- Joins a robot's swivel reducer to the turret above, carries the swivel motor and closes the gear room between them.
- Datum: swivel axis, height 0 on the reducer's flange.
- Below: flange 347 across, spigot 285 × 8 high, sixteen M12 on 318, the first 11.25° from x.
- Above, at height 61: the turret's ring, in a 347 bore 24 deep, with M12 threads on the same circle and an 8 mm dowel at x = -159.
- Motor on height 61 at x = 108: 130 square, pilot 110 × 5, four M8 on 145. It covers the two M12 nearest x.
- Gears inside: 172 across on the axis, heights 12 to 30; 52 across at x = 108, heights 10 to 32.
- A fixed 70 mm sleeve passes through the middle, with a lip seal 70 × 85 × 8.
- Cable bracket on top: M8 at (6, 64) and (6, 100). Grease needs a way out.
- 7,000 N m of tilt, 2,800 N m of torque.
- 400 a year.

The piece is a lid and a structural ring in one, so I make it a deep cap: 346.7 across, 61 high, with a 22 mm roof. Sand-cast A356, heat treated, suits 400 a year. The recess comes cast, where a solid disc would lose about 6 kg as chips. It needs no core, and two set-ups machine it all over.

The recess is 276 wide because the pinion reaches 108 + 26 = 134 from the axis, which leaves 4 mm. Fourteen M12 pass right through into the turret, so the aluminium is only clamped. Tilt pulls hardest on the two beside the motor, next to the gap in the circle. They stand 0.1545 m from the fourteen's common centre line, and the squares of all fourteen distances add up to 0.1467 m², so each takes about 7,000 × 0.1545 / 0.1467 = 7.4 kN. The two under the motor can't pass, so they end in blind threads 23 deep.

The roof takes the motor's pilot, M8 threads 14 deep that don't break into the grease, the seal's 85 seat, the bracket's threads and an M10x1 grease port.

CAD program (OpenSCAD, mm):

```openscad
// A1 adapter. z counts from the underside of the robot's base: the reducer's flange, height 0 in the brief, is at z = 231.

$fn = 96;
FINE = 360;  // facets of the large diameters
eps = 0.01;

// Reducer unit
CASE_D = 285;
FLANGE_D = 347;
FLANGE_Z = 105;
CASE_PCD = 318;
CASE_COUNT = 16;

// Motor
PILOT_D = 110;
MOTOR_PCD = 145;

// Gears
GEAR_MODULE = 2;
PINION_TEETH = 24;
WHEEL_TEETH = 84;
A1_CENTRES = GEAR_MODULE * (PINION_TEETH + WHEEL_TEETH) / 2;

// Threads: [diameter, tapping drill, pitch]
M8 = [8, 6.8, 1.25];
M12 = [12, 10.2, 1.75];
CLEAR_12 = 13.5;
PLUG_THREAD = 10;

DOWEL_D = 8;
DOWEL_LENGTH = 20;  // ISO 2338: the length that goes with the diameter

DECK = 126;
ADAPTER_UNDER = DECK + FLANGE_Z;
ADAPTER_TOP = 292;
ADAPTER_ROOF = 270;
ADAPTER_D = FLANGE_D - 0.3;
ADAPTER_H = ADAPTER_TOP - ADAPTER_UNDER;
EDGE = 1;

// Holes and bores go down from z = 0.

// Two steps (diameter, depth) about one axis, each with a lead-in.
module bore(d1, depth1, d2, depth2, lead = 0.5) {
    rotate_extrude()
        polygon([
            [0, eps], [d1 / 2 + lead + eps, eps],
            [d1 / 2, -lead], [d1 / 2, -depth1],
            [d2 / 2 + lead, -depth1], [d2 / 2, -depth1 - lead],
            [d2 / 2, -depth2], [0, -depth2]
        ]);
}

// A blind hole, down to the drill's point.
module blind_hole(d, depth, core, drilled) {
    rotate_extrude()
        polygon([
            [0, eps], [d / 2, eps], [d / 2, -depth],
            [core / 2, -depth], [core / 2, -drilled],
            [0, -drilled - core / 2 * tan(20)]
        ]);
}

module tapped_hole(thread, depth) {
    blind_hole(thread[0], depth, thread[1], depth + 2.2 * thread[2]);
}

// Reamed for half a dowel's length.
module dowel_hole() {
    depth = DOWEL_LENGTH / 2;
    blind_hole(DOWEL_D, depth, DOWEL_D - 0.2, depth + 1);
}

module through_hole(d, depth) {
    translate([0, 0, -depth - 1])
        cylinder(d = d, h = depth + 1 + eps);
}

// Places its children on the case's bolt circle, from spot `first` to spot `last`.
module case_spots(first, last) {
    for (k = [first : last])
        rotate((k + 0.5) * 360 / CASE_COUNT)
            translate([CASE_PCD / 2, 0, 0])
                children();
}

module blank() {
    r = ADAPTER_D / 2;
    translate([0, 0, ADAPTER_UNDER])
        rotate_extrude($fn = FINE)
            polygon([
                [0, 0], [r - EDGE, 0], [r, EDGE],
                [r, ADAPTER_H - EDGE], [r - EDGE, ADAPTER_H], [0, ADAPTER_H]
            ]);
}

module cuts_below() {
    translate([0, 0, ADAPTER_UNDER])
        rotate([180, 0, 0]) {
            bore(CASE_D, 9, 276, ADAPTER_ROOF - ADAPTER_UNDER, lead = 0.8, $fn = FINE);
            // the two under the motor end in the adapter
            case_spots(-1, 0)
                tapped_hole(M12, 23);
            case_spots(1, CASE_COUNT - 2)
                through_hole(CLEAR_12, ADAPTER_H);
        }
}

module cuts_above() {
    translate([0, 0, ADAPTER_TOP]) {
        bore(85, 8, 73, 27, $fn = 192);

        // Motor's seat
        translate([A1_CENTRES, 0, 0]) {
            bore(PILOT_D, 7, 58, 27, $fn = 192);
            for (a = [45 : 90 : 315])
                rotate(a)
                    translate([MOTOR_PCD / 2, 0, 0])
                        tapped_hole(M8, 14);
        }

        // Plug
        translate([44, 116, 0])
            through_hole(PLUG_THREAD, ADAPTER_TOP - ADAPTER_ROOF);

        // Bracket's bolts
        for (y = [64, 100])
            translate([6, y, 0])
                tapped_hole(M8, 16);

        translate([-CASE_PCD / 2, 0, 0])
            dowel_hole();
    }
}

difference() {
    blank();
    cuts_below();
    cuts_above();
}
```
